Design the plate behind a metronome's pendulum. The player reads the tempo on it, parks the rod on it and latches the front cover to it.

Datum: the rod's pivot, and the case wall that the plate lies on. Wall and rod lean back 10°, and heights are measured along them.

- Rod: 3.5 mm wide, 1 mm thick, tip 143.5 mm up. Its back runs 6 mm in front of the wall. Its tip can be sprung back by hand, and must then be held back and sideways.
- Sliding weight: 17 mm wide, with its rearmost point 4.9 mm in front of the wall. Its top edge points to 39 marks between 31 and 139 mm up, placed by a tempo table.
- Cover hook: 9.5 mm wide and 1.3 mm thick. It comes in from the front and catches upward behind an edge 149.8 mm up, at the wall's face. The wall is open there.
- Wall: two 3.1 mm holes, 40 and 125 mm up. They run level, so 10° off square to the wall.
- The closed cover is 44 mm wide inside at 150 mm up, and its roof is 158 mm up in the middle.
- 100,000 a year, indoors.

One black ABS moulding, with the tempo numbers printed on it, does all three jobs. The plate is 39 × 137 mm and 1.5 mm thick, which leaves the weight free to pass. Two tapered pegs place it in the wall's holes, and it is cemented there.

The marks are 0.8 mm wide and sunk 0.4 mm, so the tool makes them for nothing extra. They alternate left and right of the rod, which doubles the spacing on each side. Bare marks wouldn't tell the player a tempo, so the 39 numbers are printed in white, 1.6 mm high, in the 7 mm margins outside the marks, each level with its own mark. The closest marks on one side are about 2.1 mm apart, which leaves 0.5 mm between numbers; taller ones would run together. The digits are built of straight bars 0.2 mm wide, and the longest number is 3.5 mm wide. The program draws the print as a layer 0.02 mm thick on the front face, which the mould leaves out. The print is an extra step, done before the plate is cemented in. It takes two long pads, one for each margin, which pass on either side of the 20 mm wide socket.

An oval socket 3.4 mm high surrounds the hook's opening, and a ramp inside leads the hook to the plate's back edge. From the socket a 1 mm lip reaches down over the rod's tip. Its front stands 4.9 mm off the wall, so the running rod passes 1.1 mm in front. Two small nibs under the lip keep the parked tip from slipping sideways. A window in the plate behind the lip lets the mould form its underside without a slide.

CAD program (CadQuery, mm):

```python
"""Scale plate. x runs across, y up from the rod's pivot, z forward from the plate's front face; the wall is at z = -1.5."""

from math import cos, pi, radians, sqrt, tan
import cadquery as cq

HOOK_W = 9.5
LEAN = 10
SCALE_T = 1.5
SCALE_W = 39
SCALE_FOOT = 20.5
SCALE_TOP = 157.5
SCALE_PEGS = (40, 125)
SOCKET_Y, SOCKET_H, LATCH_Y, CATCH_T, CATCH_Y, TICK_IN, TICK_OUT, TICK_W = 149, 3.4, 149.8, 1, 141.3, 6.4, 12.4, 0.8
TEMPI = [*range(40, 60, 2), *range(60, 72, 3), *range(72, 120, 4), *range(120, 144, 6), *range(144, 209, 8)]
DIGIT_W, DIGIT_H, DIGIT_PITCH, DIGIT_LINE, PRINT_T = 0.9, 1.6, 1.3, 0.2, 0.02
DIGITS = ["012345", "12", "01643", "01623", "5612", "05623", "056432", "012", "0123456", "012356"]  # the bars of each digit, 0 to 9
ROD_W, ROD_T, ROD_TIP, ROD_FOOT_W, ROD_SHOULDER, DIMPLE_Y, DIMPLE_D, DIMPLE_H = 3.5, 1, 143.5, 9, 12.5, 140, 2, 0.4
WEIGHT_W = 17
WEIGHT_H = 18.5
WEIGHT_BACK = -1
WEIGHT_FRONT = 3.6
WEIGHT_PEG_X, WEIGHT_PEG_Y, LEAF_T, CLICK_Y, CLICK_W, CLICK_DEPTH = 5, -13.5, 0.2, -5.5, 0.8, 0.23
BOB_D, BOB_DROP, BOB_BACK, BOB_HEEL, BOB_RIM, BOB_FRONT, BOB_NECK, BOB_RIVETS, ROD_FOOT = 30, 27, -6.4, -7.6, 3.4, 4.8, -4.8, (-7.5, -12.5), -15.5
RATING_D, RATING_L, RATING_Y, RATING_Z, RATING_THREAD = 8, 16, -42.2, -1.5, 21.5  # M8 set screw
SHAFT_D = 3
SHAFT_FLAT = 1
HUB_SPIGOT = 2.5
RATE = 0.993
PALLET_R = 5.4
PALLET_HUB = 3.2
PALLET_T = 1.6
PALLET_STEP = 3.9
PALLET_EDGE = 0.5
RAMP_W = 2
RAMP_H = 0.95
RECOIL = 3
RIVET_HOLE = 2.05
RECOIL_RISE = (PALLET_R + PALLET_EDGE - RAMP_W) * tan(radians(RECOIL))


def turned(profile):
    """A round piece from its (radius, z) outline."""
    return cq.Workplane("XZ").polyline(profile).close().revolve()


def mirrored(half):
    return half + [(-x, *rest) for x, *rest in half[::-1] if x]


def ticks():
    """Where the weight's top edge stands at each tempo: one beat lasts pi * sqrt(inertia / restoring moment)."""
    steel, zinc, sintered, tops = 7.85e-3, 6.7e-3, 6.9e-3, {}
    weight, leaf = make_weight().val(), spring_volume() * steel
    mass = weight.Volume() * zinc + leaf
    centre = (weight.Volume() * zinc * weight.Center().y + leaf * WEIGHT_PEG_Y) / mass
    for _ in range(2):  # the rod's notches follow the ticks
        moment, inertia = 0, cq.Shape.matrixOfInertia(weight)[2][2] * zinc
        screw = make_set_screw(RATING_D, RATING_L).rotate((0, 0, 0), (1, 0, 0), 90).translate((0, RATING_Y, RATING_Z))
        parts = [
            (notched_rod(list(tops.values())), steel),
            (make_bob().translate((0, -BOB_DROP, 0)), sintered),
            (screw, steel),
            (make_pallet(), 2 * sintered),
            *[(make_rivet(2, BOB_GRIP).translate((0, y, 0)), steel) for y in BOB_RIVETS],
        ]
        for part, density in parts:
            shape = part.val()
            m, y = shape.Volume() * density, shape.Center().y
            moment, inertia = moment - m * y, inertia + m * y * y + cq.Shape.matrixOfInertia(shape)[2][2] * density
        for tempo in TEMPI:
            k = (pi * tempo / RATE / 60) ** 2 / (9810 * cos(radians(LEAN)))
            tops[tempo] = round((sqrt(1 + 4 * k * (moment - k * inertia) / mass) - 1) / (2 * k) - centre, 2)
    return tops


CATCH = [(-3.7, CATCH_Y), (3.7, CATCH_Y), (5.4, SOCKET_Y - 3.4), (-5.4, SOCKET_Y - 3.4)]


def catch_window():
    """Lets the mould reach the back of the rod catch."""
    return (
        cq.Workplane(origin=(0, 0, -SCALE_T))
        .polyline(mirrored([(3.9, CATCH_Y - 0.3), (5.4, SOCKET_Y - 3.6)]))
        .close()
        .extrude(SCALE_T + SOCKET_H - CATCH_T / 2, taper=1)
    )


def make_scale():
    scale = (
        cq.Workplane()
        .moveTo(-SCALE_W / 2, SCALE_TOP - 4)
        .lineTo(-SCALE_W / 2, SCALE_FOOT)
        .lineTo(SCALE_W / 2, SCALE_FOOT)
        .lineTo(SCALE_W / 2, SCALE_TOP - 4)
        .threePointArc((0, SCALE_TOP), (-SCALE_W / 2, SCALE_TOP - 4))
        .close()
        .extrude(-SCALE_T)
        .edges("|Z")
        .edges(">Y")
        .fillet(5)
    )

    # ticks, left and right in turn, on two long lines

    tops = ticks()
    places = [((-1) ** (k + 1) * (TICK_IN + TICK_OUT) / 2, tops[tempo]) for k, tempo in enumerate(TEMPI + TEMPI[-1:])]
    marks = cq.Workplane().pushPoints(places).rect(TICK_OUT - TICK_IN, TICK_W).extrude(-0.4)
    for x, top in ((-TICK_IN, tops[40]), (TICK_IN, tops[42])):
        line = cq.Workplane().center(x, (top + tops[208]) / 2).rect(TICK_W, top - tops[208] + TICK_W).extrude(-0.4)
        marks = marks.union(line)
    scale = scale.cut(marks)

    # the line above the ticks
    scale = scale.cut(cq.Workplane().center(0, CATCH_Y).rect(SCALE_W - 5, 1.4).extrude(-0.2))

    # the cover's socket
    socket = cq.Workplane(origin=(0, SOCKET_Y, 0)).slot2D(20, 7.8).extrude(SOCKET_H)
    socket = socket.cut(cq.Workplane(origin=(0, SOCKET_Y, 0)).slot2D(14.6, 4.6).extrude(SOCKET_H))
    scale = scale.union(socket)

    # a ramp leads the hook through to the plate's back edge
    low = SOCKET_Y - 2.6
    ramp = (
        cq.Workplane("YZ")
        .polyline([(low, -SCALE_T), (LATCH_Y, -SCALE_T), (LATCH_Y + 0.2, 0.5 - SCALE_T), (LATCH_Y + 4.2, SOCKET_H), (low - 0.1, SOCKET_H)])
        .close()
        .extrude(HOOK_W / 2 + 0.6, both=True)
    )
    scale = scale.cut(ramp).cut(catch_window())

    # the parked rod is sprung back behind this lip, between two nibs
    lip = (
        cq.Workplane(origin=(0, 0, SOCKET_H))
        .polyline(CATCH)
        .close()
        .extrude(-CATCH_T)
        .faces("<Z")
        .edges("not |X")
        .chamfer(CATCH_T / 2)
    )
    scale = scale.union(lip)
    for x in (-2.8, 2.8):
        scale = scale.union(cq.Solid.makeCone(0.4, 0.9, 0.3, pnt=cq.Vector(x, CATCH_Y + 1.5, SOCKET_H - CATCH_T - 0.3)))
    for y in SCALE_PEGS:
        scale = scale.union(cq.Solid.makeCone(1.1, 1.5, 2, pnt=cq.Vector(0, y, -SCALE_T - 2)))
    return scale.union(make_numbers(tops))


def make_digit(n):
    """A printed digit round the origin, of straight bars, so that it needs no font."""
    x, y, t = (DIGIT_W - DIGIT_LINE) / 2, (DIGIT_H - DIGIT_LINE) / 2, DIGIT_LINE
    # the ends of the bars: top, upper right, lower right, bottom, lower left, upper left, middle
    bars = [(-x, y, x, y), (x, 0, x, y), (x, -y, x, 0), (-x, -y, x, -y), (-x, -y, -x, 0), (-x, 0, -x, y), (-x, 0, x, 0)]
    ink = []
    for k in DIGITS[n]:
        x1, y1, x2, y2 = bars[int(k)]
        ink.append(cq.Solid.makeBox(x2 - x1 + t, y2 - y1 + t, PRINT_T, pnt=cq.Vector(x1 - t / 2, y1 - t / 2, 0)))
    return ink[0].fuse(*ink[1:]).Solids()[0]


def make_numbers(tops):
    """Each tempo in white print, in the margin on its tick's side and level with the tick. The mould leaves this layer out."""
    digits = []
    for k, tempo in enumerate(TEMPI):
        middle, number = (-1) ** (k + 1) * (TICK_OUT + SCALE_W / 2) / 2, str(tempo)
        for i, n in enumerate(number):
            x = middle + (i - (len(number) - 1) / 2) * DIGIT_PITCH
            digits.append(make_digit(int(n)).translate(cq.Vector(x, tops[tempo], 0)))
    return cq.Compound.makeCompound(digits)


def notched_rod(tops):
    foot = (
        cq.Workplane(origin=(0, ROD_FOOT, 0))
        .box(ROD_FOOT_W, ROD_SHOULDER - ROD_FOOT, ROD_T, centered=(True, False, False))
        .edges("|Z and <Y")
        .fillet(1)
        .edges("|Z and >Y")
        .fillet(0.5)
    )
    blade = cq.Workplane().box(ROD_W, ROD_TIP, ROD_T, centered=(True, False, False)).edges("|Z and >Y").fillet(0.5)
    rod = (
        foot.union(blade)
        .cut(cq.Workplane().circle(HUB_SPIGOT).extrude(ROD_T))
        .cut(cq.Workplane().pushPoints([(0, y) for y in BOB_RIVETS]).circle(RIVET_HOLE / 2).extrude(ROD_T))
    )
    # the dimple stops the weight
    rod = rod.union(cq.Workplane(origin=(0, DIMPLE_Y, ROD_T)).circle(DIMPLE_D / 2).extrude(DIMPLE_H))
    rod = rod.cut(cq.Workplane(origin=(0, DIMPLE_Y, 0)).circle(DIMPLE_D / 2).extrude(DIMPLE_H))
    if tops:
        # the weight's spring clicks into a notch at each tempo
        notches = cq.Workplane("YZ")
        for top in tops:
            y = top + CLICK_Y
            notches = notches.polyline([(y - CLICK_W / 2, 0), (y + CLICK_W / 2, 0), (y, CLICK_DEPTH)]).close()
        rod = rod.cut(notches.extrude(ROD_W, both=True))
    return rod


BOB_GRIP = ROD_T / 2 - BOB_BACK


def make_bob():
    """Riveted to the rod for good, and paired with its weight on a balance. The screw in its underside, which has a locking patch,
    regulates the tempo at 40 by 12 % each way, 1 % a quarter turn."""
    r = BOB_D / 2
    bob = turned([(0, BOB_HEEL), (r, BOB_HEEL), (r, BOB_RIM), (r - 0.3, BOB_RIM), (r / 3, BOB_FRONT), (0, BOB_FRONT)])
    # the upper half passes the escape wheel
    relief = (
        cq.Workplane("YZ")
        .polyline([(-2, BOB_HEEL), (r, BOB_HEEL), (r, BOB_BACK), (-1, BOB_BACK)])
        .close()
        .extrude(r, both=True)
    )
    bob = bob.cut(relief)
    # where the rod's foot lies
    length = BOB_NECK - ROD_FOOT + 0.1
    seat = cq.Workplane(origin=(0, BOB_DROP + BOB_NECK - length / 2, -ROD_T / 2)).rect(ROD_FOOT_W + 0.2, length)
    bob = bob.union(seat.extrude(BOB_BACK + ROD_T / 2, combine=False))
    channel = cq.Workplane(origin=(0, BOB_DROP + BOB_NECK - length / 2, -ROD_T / 2)).rect(ROD_FOOT_W + 0.2, length).extrude(BOB_D)
    bob = bob.cut(channel)
    rivets = cq.Workplane().pushPoints([(0, BOB_DROP + y) for y in BOB_RIVETS]).circle(RIVET_HOLE / 2).extrude(BOB_D, both=True)
    bob = bob.cut(rivets)
    # the tapped hole, with its drill point
    drill, depth = 6.8, RATING_THREAD + 2
    thread = (
        cq.Workplane(origin=(0, -r, RATING_Z))
        .polyline([(0, 0), (RATING_D / 2, 0), (RATING_D / 2, RATING_THREAD), (drill / 2, RATING_THREAD), (drill / 2, depth), (0, depth + 0.3 * drill)])
        .close()
        .revolve()
    )
    return bob.cut(thread)


def make_weight():
    weight = (
        cq.Workplane(origin=(0, 0, WEIGHT_BACK))
        .polyline(mirrored([(WEIGHT_W / 2 - 3.3, -WEIGHT_H), (WEIGHT_W / 2, 4 - WEIGHT_H), (WEIGHT_W / 2, 0)]))
        .close()
        .extrude(6, taper=1.5)
        .intersect(cq.Workplane("XZ").center(0, WEIGHT_FRONT - 50).circle(50).extrude(30, both=True))
        .faces("%CYLINDER")
        .edges()
        .chamfer(0.5)
    )
    # the rod's channel
    channel = (
        cq.Workplane("XZ")
        .polyline(mirrored([(ROD_W / 2 + 0.15, WEIGHT_BACK), (ROD_W / 2 + 0.1, ROD_T / 2)]))
        .close()
        .extrude(WEIGHT_H)
    )
    weight = weight.cut(channel)
    # staked flat, to clear the scale when the rod is parked
    pegs = [(x, WEIGHT_PEG_Y) for x in (-WEIGHT_PEG_X, WEIGHT_PEG_X)]
    weight = weight.union(cq.Workplane(origin=(0, 0, WEIGHT_BACK)).pushPoints(pegs).circle(1).extrude(-LEAF_T - 0.4))
    return weight.union(cq.Workplane(origin=(0, 0, WEIGHT_BACK - LEAF_T)).pushPoints(pegs).circle(1.5).extrude(-0.4))


def spring_volume():
    """Its tongue presses the rod against the weight, and the tongue's nose finds the rod's notches."""
    plate = (2 * WEIGHT_PEG_X + 4.5) * 5 - (4 - pi) - 2 * pi * 1.02**2
    # bend angle, inside radius, straight length for each leg
    legs = [(1.5, 8, CLICK_Y - WEIGHT_PEG_Y - 3.85), (28.5, 0.8, 0.3), (60, 0.8, 0.8)]
    tongue = 3 * sum(radians(angle) * (r + LEAF_T / 2) + length for angle, r, length in legs)
    return LEAF_T * (plate + tongue)


def make_pallet():
    """A hardened disc with a gap: a tooth rides on its oiled face, then slides down the ramp at the gap's edge.
    The ramp pushes as far before the middle of the swing as after it, so the drive leaves the tempo alone."""
    gap = cq.Workplane(origin=(PALLET_EDGE, -8, 0)).box(8, 8, PALLET_T, centered=False)
    ramp = (
        cq.Workplane("XZ")
        .polyline([(-PALLET_R, 0), (PALLET_EDGE, 0), (PALLET_EDGE, RECOIL_RISE + RAMP_H), (PALLET_EDGE - RAMP_W, RECOIL_RISE)])
        .close()
        .extrude(PALLET_R)
    )
    flat = cq.Workplane(origin=(0, SHAFT_FLAT + 0.02, 0)).box(2 * SHAFT_D, SHAFT_D, PALLET_STEP, centered=(True, False, False))
    bore = cq.Workplane().circle(SHAFT_D / 2 + 0.02).extrude(PALLET_STEP).cut(flat)
    return (
        cq.Workplane()
        .circle(PALLET_R)
        .extrude(PALLET_T)
        .cut(gap)
        .cut(ramp)
        .union(cq.Workplane().circle(PALLET_HUB).extrude(PALLET_STEP))
        .cut(bore)
    )


def make_set_screw(d, length):
    point = 0.075 * d
    screw = turned([(0, -length), (d / 2 - point, -length), (d / 2, point - length), (d / 2, 0), (0, 0)])
    return screw.cut(cq.Workplane().polygon(6, d / 2 / cos(pi / 6)).extrude(-0.39 * length))


def make_rivet(d, grip):
    head = [(d / 2, 0), (0.87 * d, 0), (0.6 * d, 0.42 * d), (0, 0.6 * d)]
    return turned([(r, -grip - z) for r, z in head[::-1]] + head)


result = make_scale()
```
